A servo motor's rotor has to be balanced after its magnets are on, and neither magnets nor steel core may be drilled for it. Design a disc for each end of the core, 12,000 a year, from which metal can be taken instead.

It is pressed on a steel shaft seat 36.05 mm in diameter and lies flat against the core; the front one also meets a 40 mm collar on the shaft. The magnets' outside is at 72 mm diameter, and a glass band is wound over them, which the disc must not foul. There is 6 mm between core and bearing housing at the front, and some of that must stay free for running. The disc sits at the ends of the magnets, so it must not short their field. Speed is 3,000 rpm; temperature runs from -20 to 100 °C, and it may never come loose.

Steel would lead the magnets' field round their ends, so the disc is aluminium, turned from bar; its plain round shape needs no tooling.

At 71 mm across it covers the ends of the magnets and stays 0.5 mm inside their outer edge, clear of the band. It is 4 mm thick, which gives metal to remove for balance and leaves 2 mm to the bearing housing.

The bore is 35.97 mm, 0.08 under the seat. At 100 °C aluminium outgrows steel by 36 x 11.5e-6 x 80 = 0.03 mm, so 0.05 of grip remains. At -20 °C the grip grows to about 0.10 mm and stretches the bore by 0.10 / 36, or about 190 MPa, which 6061 in the T6 temper bears. All edges have 0.5 mm chamfers, so either face can go first.

CAD program (build123d, mm):

```python
"""Balancing plate."""

from build123d import *

LEAD_IN = 0.5
CORE_GRIP = 0.05
CORE_SEAT_D = 36
PLATE_D, PLATE_THICKNESS, PLATE_GRIP = 71, 4, 0.08  # aluminium: it loses 0.03 of its grip when warm
PLATE_BORE = CORE_SEAT_D + CORE_GRIP - PLATE_GRIP


def ring(outside, bore, height):
    with BuildPart() as body:
        with BuildSketch():
            Circle(outside / 2)
            Circle(bore / 2, mode=Mode.SUBTRACT)
        extrude(amount=height)
    return body.part


with BuildPart() as plate:
    add(ring(PLATE_D, PLATE_BORE, PLATE_THICKNESS))
    chamfer(plate.edges().filter_by(GeomType.CIRCLE), LEAD_IN)

result = plate.part
```
